This part holds a floor sweeper's ring of bristle tufts and its two wheels under the hood, in water and detergent; 20,000 are needed a year. With x across, y rearward and z up from the floor, the hood's rim is at z 19 mm, its wall is 2.5 mm, half its outline runs (0, −63), (83, −56.5), (105, −36), (153, −34), (170, −24), (170, 45.5), (153, 56), (105, 59), (0, 69), the wall leans out toward the rim, so that its inner face lies 2.1 to 2.2 mm inside this outline from z 19 to 21.5, and eight bosses for 3.5 mm screws end at z 44 at (±135, −18), (±130, 40.5), (±50, −42) and (±50, 47). Pins of 5 by 32 mm carry the wheels at x ±129, y 82.5, z 20.5, in hubs 23.4 mm wide, and the hood takes their upward load; the bought tufts are 4.6 mm across and need 3.2 mm holes.

The tufts have to form a closed curtain, so they set the main shape: a rail 6.4 mm wide and 9 mm high that follows the hood 9 mm inside its outline. It has 160 blind holes, 7 mm deep, under a 2 mm roof. They stand about 5 mm apart on the long sides. Tufts 4.6 mm across so leave slits of up to 0.5 mm there, which the splayed bristles cover. On each of the four short corners, two spaces would be 6.2 to 6.4 mm long and leave slits of 1.6 to 1.8 mm, where the curtain would stand open. These corners so have three spaces, 4.1 to 4.2 mm long. The tufts there overlap by 0.4 to 0.5 mm, which their loose bristles allow, and at least 0.9 mm of wall stays between the holes.

Injection moulded PP stands detergent and forms rail, pillars and wheel mounts in one piece. A 2.5 mm lip fills the gap to the hood's wall. Eight hollow pillars reach up to the bosses, so that short screws do.

Arms 3.6 mm wide carry the cradles, 24 mm apart round each hub. The cradles are open on top: the pins drop in, and the hood closes them and takes the push. A flat 0.7 mm deep on the nose keeps the gate's vestige off the hood.

The part in FreeCAD (millimetres):

```python
"""Bristle frame. Tufted rail inside the hood's band, with the pillars for its screws and a cradle for each end of the wheel pins"""

import math
import FreeCAD as App
import Part
from FreeCAD import Vector

RIB_DRAFT = 0.6
WALL_DRAFT = 1.0
GATE_FLAT = 0.7  # a gate on a face that fits is sunk so far, for its vestige
RIB_SLOPE = math.tan(math.radians(RIB_DRAFT))
CLEAR_D = 3.9
RIM_Z = 19
CREASE_R = 1.5
HOOD_PLAN = [(0, -63), (83, -56.5), (105, -36), (153, -34), (170, -24), (170, 45.5), (153, 56), (105, 59), (101, 59.4), (0, 69)]
WHEEL_D = 41
WHEEL_X = 129
WHEEL_Y = 82.5
WHEEL_Z = WHEEL_D / 2
AXLE_D = 5
AXLE_L = 32
FORK_GAP = 24
TUFT_INSET = 9
TUFT_PITCH = 5.15  # at most, since wider spaces leave slits in the curtain
TUFT_HOLE_D, TUFT_DEPTH = 3.2, 7
RAIL_W, RAIL_H, FRAME_T, FRAME_INSET = 6.4, 9, 2.5, 2.5
PILLAR_D, PILLAR_Z = 12.5, 44
PILLARS = [(s * x, y) for s in (-1, 1) for x, y in ((135, -18), (130, 40.5), (50, -42), (50, 47))]
ARM_W, ARM_Y, CRADLE_W, CRADLE_L, CRADLE_Z = 3.6, 49.5, 5.4, 10, (16, 22.8)


def rod(d, start, end, x, y, draft):
    """An upright round feature, d across at its start, which narrows by the draft toward its end."""
    height = end - start
    return Part.makeCone(d / 2, d / 2 - height * math.tan(math.radians(draft)), height, Vector(x, y, start))


def profile_wire(points, z, radius=0.0):
    """A closed outline at height z, with its corners rounded if a radius is given."""
    corners = [Vector(x, y, z) for x, y in points]
    if not radius:
        return Part.makePolygon(corners + corners[:1])
    arcs = []
    for a, b, c in zip(corners[-1:] + corners[:-1], corners, corners[1:] + corners[:1]):
        u, v = (b - a).normalize(), (c - b).normalize()
        half = u.getAngle(v) / 2
        reach = radius * math.tan(half)
        middle = b + (v - u).normalize() * (radius / math.cos(half) - radius)
        arcs.append((b - u * reach, middle, b + v * reach))
    edges = []
    for arc, following in zip(arcs, arcs[1:] + arcs[:1]):
        edges.append(Part.Arc(*arc).toShape())
        edges.append(Part.LineSegment(arc[2], following[0]).toShape())
    return Part.Wire(edges)


def block(x0, x1, y0, y1, z0, z1, draft=RIB_DRAFT):
    """A rectangular feature that has its size at z0 and narrows by the draft toward z1."""
    base = [(x0, y0), (x1, y0), (x1, y1), (x0, y1)]
    lean = abs(z1 - z0) * math.tan(math.radians(draft))
    # lofted upward in either case
    ends = sorted([(z0, 0.0), (z1, lean)])
    return Part.makeLoft([profile_wire(inset(base, d), z) for z, d in ends], True, True)


def inset(points, d):
    """An anticlockwise polygon with every side moved inward by d."""
    moved = []
    for a, b, c in zip(points[-1:] + points[:-1], points, points[1:] + points[:1]):
        u = Vector(b[0] - a[0], b[1] - a[1], 0).normalize()
        v = Vector(c[0] - b[0], c[1] - b[1], 0).normalize()
        shift = Vector(-u.y - v.y, u.x + v.x, 0) * (d / (1 + u.dot(v)))
        moved.append((b[0] + shift.x, b[1] + shift.y))
    return moved


def both_sides(half):
    return half + [(-x, y) for x, y in reversed(half) if x]


HOOD_CORNERS = both_sides(HOOD_PLAN[:-2] + HOOD_PLAN[-1:])  # without (101, 59.4), which lies on a straight side


def hood_outline(d, z, radius=0.0):
    return profile_wire(inset(HOOD_CORNERS, d), z, radius)


def tuft_places():
    corners = inset(HOOD_CORNERS, TUFT_INSET)
    places = []
    for a, b in zip(corners, corners[1:] + corners[:1]):
        count = math.ceil(math.dist(a, b) / TUFT_PITCH)
        places += [(a[0] + (b[0] - a[0]) * k / count, a[1] + (b[1] - a[1]) * k / count) for k in range(count)]
    return places


def pin_slot(wheel):
    """The room for a wheel pin: a round seat that is open upward."""
    r, reach = AXLE_D / 2, AXLE_L / 2 + 0.2
    left, bottom, right, top_right, top_left = [
        Vector(wheel - reach, WHEEL_Y + y, WHEEL_Z + z)
        for y, z in ((-r, 0), (0, -r), (r, 0), (r + 0.3, AXLE_D), (-r - 0.3, AXLE_D))
    ]
    seat = Part.Arc(left, bottom, right).toShape()
    sides = [Part.LineSegment(a, b).toShape() for a, b in ((right, top_right), (top_right, top_left), (top_left, left))]
    return Part.Face(Part.Wire([seat] + sides)).extrude(Vector(2 * reach, 0, 0))


FRAME_NOSE_Y = inset(HOOD_CORNERS, FRAME_INSET)[0][1] + GATE_FLAT

outer, inner, lean = TUFT_INSET - RAIL_W / 2, TUFT_INSET + RAIL_W / 2, 0.15
frame = Part.Face(hood_outline(FRAME_INSET, RIM_Z, CREASE_R)).extrude(Vector(0, 0, FRAME_T))
# a flat on the nose keeps the gate off the hood
frame = frame.cut(Part.makeBox(40, 5, FRAME_T + 2, Vector(-20, FRAME_NOSE_Y - 5, RIM_Z - 1)))
frame = frame.fuse(Part.makeLoft([hood_outline(outer, RIM_Z + 1), hood_outline(outer + lean, RIM_Z + RAIL_H)], True, True))
frame = frame.cut(Part.makeLoft([hood_outline(inner, RIM_Z), hood_outline(inner - lean, RIM_Z + RAIL_H)], True, True))

for x, y in PILLARS:
    frame = frame.fuse(rod(PILLAR_D, RIM_Z, PILLAR_Z, x, y, WALL_DRAFT))
    frame = frame.cut(rod(PILLAR_D - 4.2, RIM_Z, PILLAR_Z - FRAME_T, x, y, WALL_DRAFT))
    frame = frame.cut(Part.makeCylinder(CLEAR_D / 2, PILLAR_Z - RIM_Z, Vector(x, y, RIM_Z)))

for wheel in (-WHEEL_X, WHEEL_X):
    for way in (-1, 1):
        x = wheel + way * (FORK_GAP + CRADLE_W) / 2
        frame = frame.fuse(block(x - ARM_W / 2, x + ARM_W / 2, ARM_Y, WHEEL_Y - AXLE_D / 2 - 0.6, RIM_Z, RIM_Z + RAIL_H - 1))
        for z in CRADLE_Z:
            frame = frame.fuse(block(x - CRADLE_W / 2, x + CRADLE_W / 2, WHEEL_Y - CRADLE_L / 2, WHEEL_Y + CRADLE_L / 2, RIM_Z, z))
    frame = frame.cut(pin_slot(wheel))

frame = frame.removeSplitter()
tufts = [
    Part.makeCone(TUFT_HOLE_D / 2, TUFT_HOLE_D / 2 - TUFT_DEPTH * RIB_SLOPE, TUFT_DEPTH, Vector(x, y, RIM_Z))
    for x, y in tuft_places()
]
frame = frame.cut(tufts)

result = frame.removeSplitter()
Part.show(result)
```
